Cover for the headrest pad of a Pilates reformer, 1,500 a year, all made at one upholstery bench.

The pad is a plywood board with foam glued on: 226 x 174 mm with 24 mm corner radii, 37 mm thick in total, its upper edge rounded to 6 mm. Measure heights from the board's back. Round that back runs a rebate 15 mm wide and 1 mm deep for the cover's hem; inside it the board must stay bare, because a hinge is screwed there and a prop bears on it.

The pad tilts up out of a cut-out in the deck that is 184 mm wide, so there are 5 mm between pad and deck on either side. The cover must not rub there. It meets sweat, hair and daily wiping, and its edge seam should match the deck's raised one.

Sweat and wiping call for upholstery vinyl on a knitted back, 1 mm thick. It is cut, sewn, pulled over the pad and stapled to the board, which needs no tooling.

Covered, the pad measures 228 x 176 mm, and its top edge has a 7 mm radius over the foam's 6 mm. The seam runs round the sides 27 mm above the board's back, just below the rounded edge, so the head does not lie on it. It stands 0.8 mm proud, which still leaves 3.2 mm to the deck on either side, or 2.4 mm where a matching seam on the deck faces it.

The hem turns 16 mm under, measured from the outside, and fills the rebate. Being as thick as the rebate is deep, it lies flush with the bare wood, so hinge and prop meet a flat back. The opening is 196 x 144 mm. Its edge is skived over the last 3 mm so that it does not form a ridge against the step.

The part in FreeCAD (millimetres):

```python
"""Headrest cover."""

import FreeCAD as App
import Part
from FreeCAD import Vector

SIDES = (-1, 1)
COVER_T = 1
BOARD_T, FOAM_T, EDGE_R, WRAP, SKIVE = 15, 22, 6, 16, 3
PAD_T = BOARD_T + FOAM_T
HEADREST = (228, 176)
HEADREST_R = 25
WELT_R = 4
WELT_H = 0.8


def headrest_outline(inset, z=0):
    x = HEADREST[0] / 2 - HEADREST_R
    y = HEADREST[1] / 2 - HEADREST_R
    corners = [(-x, -y), (x, -y), (x, y), (-x, y), (-x, -y)]
    core = Part.makePolygon([Vector(cx, cy, z) for cx, cy in corners])
    return core.makeOffset2D(HEADREST_R - inset)


def cushion(outline, height, radius):
    block = Part.Face(outline).extrude(Vector(0, 0, height))
    top = max(block.Faces, key=lambda face: face.CenterOfMass.z)
    return block.makeFillet(radius, top.Edges)


def bare_patch():
    """What a cover leaves bare on its board's back. The hem's edge is skived."""
    wires = [headrest_outline(WRAP - way * SKIVE, way * COVER_T) for way in SIDES]
    return Part.makeLoft(wires, True, True)


def cover(outside, pad, bare):
    """Vinyl over foam and board, turned under the board's edge."""
    back = min(outside.Faces, key=lambda face: face.CenterOfMass.z)
    return outside.makeFillet(COVER_T, back.Edges).cut(pad).cut(bare)


def flat_pad(inset=COVER_T):
    """Board and foam as the cover takes them, with the raised seam under the top edge."""
    seam_inset = WELT_R - WELT_H
    seam_z = PAD_T - EDGE_R - WELT_R
    seam = headrest_outline(seam_inset, seam_z)
    # The welt's section stands where a long side runs into its corner
    start = Vector(HEADREST[0] / 2 - HEADREST_R, HEADREST[1] / 2 - seam_inset, seam_z)
    section = Part.Wire(Part.makeCircle(WELT_R - inset, start, Vector(1, 0, 0)))
    welt = seam.makePipeShell([section], True, False)
    pad = cushion(
        headrest_outline(inset, inset), PAD_T + COVER_T - 2 * inset, EDGE_R + COVER_T - inset
    )
    return pad.fuse(welt)


result = cover(flat_pad(0), flat_pad(), bare_patch())
Part.show(result)
```
